A camera head hinges on the end of a lift arm, and its wires must pass through the hinge pin. The datum is the middle of the arm's lug, positive to the right.

- Lug, from -8 to 8 mm: bore 14 mm down to -4.2, then 10 mm.
- Wires enter by a 6 mm hole from the tail side at 0, and leave at the pin's right end.
- A screw plug from the front ends 6.15 mm from the axis and can stop the pin turning.
- Head: a 14 mm bore from 8.2 to 11.5, then a 14 mm polymer bush to 16.5. On the left, a like bush runs on a sleeve with a 10 mm bore, whose end wall (-14.5 to -16.5) takes an M4 screw.
- Sewage reaches the gap between lug and head; gas at up to 1 bar fills both.
- Load 1.2 kN across the pin; the head swings by 79°.
- 400 a year.

Wires through the middle call for a hollow pin, and sewage for stainless, so I turn it from 303. An 8 mm bore runs from the right end to just past the middle, where a 4.5 mm cross hole meets the lug's wire way.

The pin steps from 13.95 to 9.95 mm at -4.2. A screw in the tail's M4 thread draws that shoulder against the lug, and 3.5 mm of solid metal keeps thread and wire bore apart. The step also lets the tail's O-ring pass the lug's wire hole without touching it. Two more rings, at 6 and 9.6 mm, seal lug and head on the right. A flat 5.8 mm from the axis faces the screw plug, so that the cross hole stays in line.

Half the load, 600 N, acts at each bush. The weakest section is the tail's O-ring groove, just inside the lug, where 7.6 mm of steel is left round the M4 thread. It sees about 100 MPa.

The part in build123d (millimetres):

```python
"""Head pin. A screw draws its shoulder against the arm's lug, and its flat clocks the wire hole. It is stepped, so that no O-ring passes a cross hole."""

import math
from build123d import *

X, Y, Z = Vector(1, 0, 0), Vector(0, 1, 0), Vector(0, 0, 1)
PITCH = {2: 0.4, 2.5: 0.45, 3: 0.5, 4: 0.7, 5: 0.8, 8: 1.25}
LEAD_IN = 0.4
SLIP = 0.05
CORD = 1.5
WIRE_HOLE = 6
HEAD_PIN_D = 14
HEAD_PIN_HALF = 16.5
HEAD_PIN_BORE = 8
PIN_TAIL_D, PIN_STEP_Y, PIN_FLAT, PIN_SLEEVE_END = 10, -4.2, 5.8, 2
PIN_RINGS = ((-6.3, PIN_TAIL_D), (6, HEAD_PIN_D), (9.6, HEAD_PIN_D))  # z and bore: two in the lug, one in the head


def facing(at, way, across=None):
    """The place at a point whose z points that way."""
    return Plane(origin=at, z_dir=way, x_dir=across).location


def outline(*corners):
    """A sketch through corners (u, v), or (u, v, radius) where one is rounded."""
    with BuildSketch() as s:
        Polygon(*(c[:2] for c in corners), align=None)
        for u, v, radius in (c for c in corners if len(c) > 2):
            fillet(s.vertices().sort_by_distance((u, v, 0))[0], radius)
    return s.sketch


def oblong(u0, u1, v0, v1, radius=0):
    more = (radius,) if radius else ()
    return outline((u0, v0, *more), (u1, v0, *more), (u1, v1, *more), (u0, v1, *more))


def pad(sketch, axis, start, end, mode=Mode.ADD):
    """Extrudes a sketch along x (it is drawn in y, z), y (in x, z) or z (in x, y)."""
    plane, way = {"x": (Plane.YZ.offset(start), X), "y": (Plane.XZ.offset(-start), Y), "z": (Plane.XY.offset(start), Z)}[axis]
    extrude(plane.location * sketch, amount=abs(end - start), dir=way * math.copysign(1, end - start), mode=mode)


def pocket(sketch, axis, start, end):
    pad(sketch, axis, start, end, Mode.SUBTRACT)


def turned(*profile, mode=Mode.ADD):
    """Revolves corners (r, z) about z; a third number is a radius, or a chamfer if it is negative."""
    points = []
    for a, b, c in zip(profile[-1:] + profile[:-1], profile, profile[1:] + profile[:1]):
        if len(b) > 2 and b[2] < 0:
            points += [tuple(Vector(b[:2]) - (Vector(p[:2]) - Vector(b[:2])).normalized() * b[2])[:2] for p in (a, c)]
        else:
            points.append(b)
    revolve(Plane.XZ.location * outline(*points), Axis.Z, mode=mode)


def lathed(*profile):
    with BuildPart() as p:
        turned(*profile)
    return p.part


def drill(spots, way, *steps, sink=0):
    """Holes from the spots that way, in steps (diameter, depth); sink is the diameter of a 90 degree countersink."""
    profile, top = [(0, 0)], 0
    if sink:
        profile, top = [(0, 0), (sink / 2, 0)], (sink - steps[0][0]) / 2
    for d, depth in steps:
        profile, top = profile + [(d / 2, top), (d / 2, depth)], depth
    tool = lathed(*profile, (0, top))
    add([facing(spot, way) * tool for spot in spots], mode=Mode.SUBTRACT)


def thread(size, depth, pitch=None):
    """The two steps of a blind tapped hole."""
    pitch = pitch or PITCH[size]
    return (size, depth), (round(size - pitch + 0.001, 1 if size > 3 else 2), depth + 1.6 * pitch)


def ring_groove(r, z, cord=CORD):
    """Corners of an O-ring groove in a shaft of radius r, centred on z, going toward +z."""
    root, half = r - 0.77 * cord, 0.7 * cord
    return (r, z - half), (root, z - half), (root, z + half), (r, z + half)


r, tail, end = (HEAD_PIN_D - SLIP) / 2, (PIN_TAIL_D - SLIP) / 2, PIN_SLEEVE_END + 0.2 - HEAD_PIN_HALF
grooves = [ring_groove((d - SLIP) / 2, y) for y, d in PIN_RINGS]
with BuildPart() as p:
    turned((0, end), (tail, end, -LEAD_IN), *grooves[0], (tail, PIN_STEP_Y), (r, PIN_STEP_Y, -0.3), *grooves[1], *grooves[2], (r, HEAD_PIN_HALF, -LEAD_IN), (0, HEAD_PIN_HALF))
    drill([(0, 0, HEAD_PIN_HALF)], -Z, (HEAD_PIN_BORE, HEAD_PIN_HALF + (WIRE_HOLE - 1) / 2))
    drill([(0, 0, end)], Z, *thread(4, 7.2))
    drill([(0, 0, 0)], X, (WIRE_HOLE - 1.5, HEAD_PIN_D))
    pocket(oblong(-HEAD_PIN_D, -PIN_FLAT, -r, r), "z", PIN_STEP_Y, -PIN_STEP_Y)

result = p.part
```
